- Floor between an oven's hot chamber and the electrics bay below; ties the cabinet together. 400 a year.
- Datum: bench, middle of cabinet front; x right, y back, z up (mm). Top face at z 159.
- Room: 420.4 between side skins; y 1.2 (control panel) to 422 (rear wall). A rear ledge, 12 deep, supports it at z 157.8.
- Chamber's legs: M5 at (±75, 131.5) and (±75, 233.5), on rails welded to this part's sides; up to 260 N at each rail end.
- Corner posts: M4 at (±198, 78.75) and (±198, 394.75). Front frame: M4 at (±148, 46).
- Liner: 3.2 rivets at x ±198, y 102.75, 236.75, 370.75; air slots 50 x 7 at x ±198, y 136.75, 196.75, 276.75, 336.75.
- Skins: M4 at z 147.5, y 56, 225, 394. Panel: M3 at x ±155.5, z 148.
- Grommets: 9 at (-128, 212.5), (128, 106), (128, 314.5); 14 at (-128, 106), (-128, 314.5), (-121, 160.5).
- Tubes pass at x 5 to 172, behind y 391.
- Protective earth: M4 x 12 stud, welded under the sheet at (-150, 165). The skins are earthed through this part.

The chamber's weight arrives through rails at the two side edges, so the sheet between them can be thin and the edges need depth. I use 1.2 mm steel, laser cut, folded and powder coated, with the threads masked. The earth stud is welded on before coating and masked too; like the rails, it is a piece of its own and not in the model.

Flanges 20 mm deep turn down at the front and both sides. They stiffen the edges, give the rails something to be welded to, and put the skins' and panel's clinch nuts at the right height. The rear edge stays flat, because it lies on the ledge.

The legs get 6.6 mm holes for M5 bolts, which takes up the welded chamber's tolerance. The eight air slots repeat the liner's, 27 cm² in all. Grommet holes are round and plain. The tubes' opening is a notch, open to the rear, so that bent tubes can be slid in from behind instead of being threaded through.

The model, in FreeCAD:

```python
"""Deck."""

import FreeCAD as App
import Part
from FreeCAD import Vector

RIGHT = Vector(1, 0, 0)
BACK = Vector(0, 1, 0)
UP = Vector(0, 0, 1)
LEFT = -RIGHT
DOWN = -UP
SIDES = (-1, 1)
CLEAR = {3: 3.4, 4: 4.5, 5: 5.5, 6: 6.6}
CLINCH_HOLE = {3: 4.2, 4: 5.4, 5: 6.4, 6: 8.7}
WIDTH = 422
DEPTH = 424
COVER_T = 0.8
SKIN_T = 1
CHASSIS_T = 1.2
HALF = WIDTH / 2
INNER = HALF - COVER_T
DECK_Z, DECK_FLANGE = 159, 20
BAY_TOP = DECK_Z - CHASSIS_T
PANEL_FLANGE = 12
POST_OFF = 158
REAR_Y = DEPTH - COVER_T  # outside of the base's rear wall
SIDE_SCREW_YZ = [(y, 147.5) for y in (56, 225, 394)]
PANEL_SCREW_HIGH = [(s * 155.5, 148) for s in SIDES]
PORT_GAP_X = (5, 172)
PORT_GAP_Y = 30
BORE = 228
BORE_DEPTH = 304
WALL = 2.5
MOUTH_Y = 48
FLANGE_T = 5
SHELL = BORE + 2 * WALL
BACK_Y = MOUTH_Y + BORE_DEPTH
BACK_OUT = BACK_Y + WALL
HOOP_W = 277
HOOP_YS = (147, 249)
LEG_X = 75
LEG_BOLT = 15.5
LEG_XY = [(s * LEG_X, y) for y in HOOP_YS for s in SIDES]
LIP_ROOM = 6  # from the flange's back to the front frame: bolt play and weld shrinkage take 2 at most
SPREADER_T = 1.5
SPREADER_YS = (112, 200.5, 302.5)
HEATER_OFF, SENSOR_OFF = 12, -30  # along y, from a wide spreader's middle
HEATER_YS = (SPREADER_YS[0], SPREADER_YS[2] + HEATER_OFF)
SPREADER_X, SENSOR_Y, PROBE_Y = SHELL / 2 + SPREADER_T, SPREADER_YS[1] + SENSOR_OFF, SPREADER_YS[1] + HEATER_OFF
BULB_D = 6
BULB_STUD = 10
LEAD_X = 128
LEAD_YS = (106, HEATER_YS[1])
LEAD_BORE = 5
OPEN_BORE = 10
GROMMET_WALL = 2
LEAD_XY = [(-LEAD_X, PROBE_Y), *[(LEAD_X, y) for y in LEAD_YS]]  # grommets for the probe's lead and the right heaters' sleeved leads
LOOM_XY, CAPILLARY_XY = [(-LEAD_X, y) for y in LEAD_YS], (-SPREADER_X - BULB_D / 2, SENSOR_Y - BULB_STUD)  # these let lugs and the phial pass
GROMMETS = [(LEAD_XY, LEAD_BORE), ([*LOOM_XY, CAPILLARY_XY], OPEN_BORE)]
FRAME_Y = MOUTH_Y + FLANGE_T + LIP_ROOM
FRAME_SCREW_XY = [(s * 148, FRAME_Y - 13) for s in SIDES]
JACKET = HOOP_W + 1
WOOL_T = 50
RIB_WOOL_T = 10
WOOL_Y, WOOL_END = FRAME_Y + SKIN_T, BACK_OUT + RIB_WOOL_T
LINER_X = JACKET / 2 + WOOL_T
LINER_END = WOOL_END + WOOL_T - SKIN_T
LINER_MID = (LINER_END + WOOL_Y) / 2
LINER_FIX_OUT = 9
RIVET_HOLE = 3.4
LINER_FIX_X = LINER_X + LINER_FIX_OUT
LINER_FOOT_YS = (-134, 0, 134)
FLUE_YS, FLUE_L, FLUE_W = (-100, -40, 40, 100), 50, 7


def bent(start, end, back, out, width, length, t):
    """A sheet with one square bend of inside radius t. start to end is the outside corner; the sheet runs width toward back and length toward out."""

    def at(a, b):
        return start + back * a + out * b

    def line(p, q):
        return Part.LineSegment(at(*p), at(*q)).toShape()

    def arc(p, r, q):
        m = 2 * t - r * 0.5 ** 0.5
        return Part.Arc(at(*p), at(m, m), at(*q)).toShape()

    section = Part.Wire([
        line((width, 0), (2 * t, 0)),
        arc((2 * t, 0), 2 * t, (0, 2 * t)),
        line((0, 2 * t), (0, length)),
        line((0, length), (t, length)),
        line((t, length), (t, 2 * t)),
        arc((t, 2 * t), t, (2 * t, t)),
        line((2 * t, t), (width, t)),
        line((width, t), (width, 0)),
    ])
    return Part.Face(section).extrude(end - start)


def circles(points, d, length, way):
    """Round holes of one size."""
    return [Part.makeCylinder(d / 2, length, p, way) for p in points]


def slot(x, y, z, length, width, height):
    """A slot along y, centred on x, y."""
    r = width / 2
    h = length / 2 - r
    a, b = Vector(x + r, y - h, z), Vector(x + r, y + h, z)
    c, d = Vector(x - r, y + h, z), Vector(x - r, y - h, z)
    outline = Part.Wire([
        Part.LineSegment(a, b).toShape(),
        Part.Arc(b, Vector(x, y + h + r, z), c).toShape(),
        Part.LineSegment(c, d).toShape(),
        Part.Arc(d, Vector(x, y - h - r, z), a).toShape(),
    ])
    return Part.Face(outline).extrude(UP * height)


DECK_SCREW_XY = [(a * LINER_FIX_X, LINER_MID + b * POST_OFF) for a in SIDES for b in SIDES]
LINER_FOOT_XY = [(s * LINER_FIX_X, LINER_MID + y) for s in SIDES for y in LINER_FOOT_YS]
LEG_BOLT_XY = [(x, y - LEG_BOLT) for x, y in LEG_XY]

t, end = CHASSIS_T, REAR_Y - 3
under, through = BAY_TOP - t, 3 * t  # the deck's cutters pass its sheet by t on each side

sheet_x = INNER - 2 * t
part = bent(Vector(-sheet_x, t, DECK_Z), Vector(sheet_x, t, DECK_Z), BACK, DOWN, end - t, DECK_FLANGE, t)
flanges = [
    bent(Vector(s * INNER, PANEL_FLANGE + 1, DECK_Z), Vector(s * INNER, end, DECK_Z), LEFT * s, DOWN, 3 * t, DECK_FLANGE, t)
    for s in SIDES
]
part = part.multiFuse(flanges).removeSplitter()

cuts = circles([Vector(-HALF, y, z) for y, z in SIDE_SCREW_YZ], CLINCH_HOLE[4], WIDTH, RIGHT)
cuts += circles([Vector(x, 0, z) for x, z in PANEL_SCREW_HIGH], CLINCH_HOLE[3], through, BACK)
for points, d in (
    (FRAME_SCREW_XY, CLINCH_HOLE[4]),
    (LEG_BOLT_XY, CLEAR[6]),
    (LINER_FOOT_XY, RIVET_HOLE),
    (DECK_SCREW_XY, CLEAR[4]),
    *[(points, bore + 2 * GROMMET_WALL) for points, bore in GROMMETS],
):
    cuts += circles([Vector(x, y, under) for x, y in points], d, through, UP)
cuts += [slot(s * LINER_FIX_X, LINER_MID + y, under, FLUE_L, FLUE_W, through) for s in SIDES for y in FLUE_YS]

port_gap = Part.makeBox(PORT_GAP_X[1] - PORT_GAP_X[0], 2 * PORT_GAP_Y, through, Vector(PORT_GAP_X[0], end - PORT_GAP_Y, under))
uprights = [e for e in port_gap.Edges if e.BoundBox.ZLength > through / 2]
cuts.append(port_gap.makeFillet(5, uprights))

result = part.cut(cuts)
Part.show(result)
```
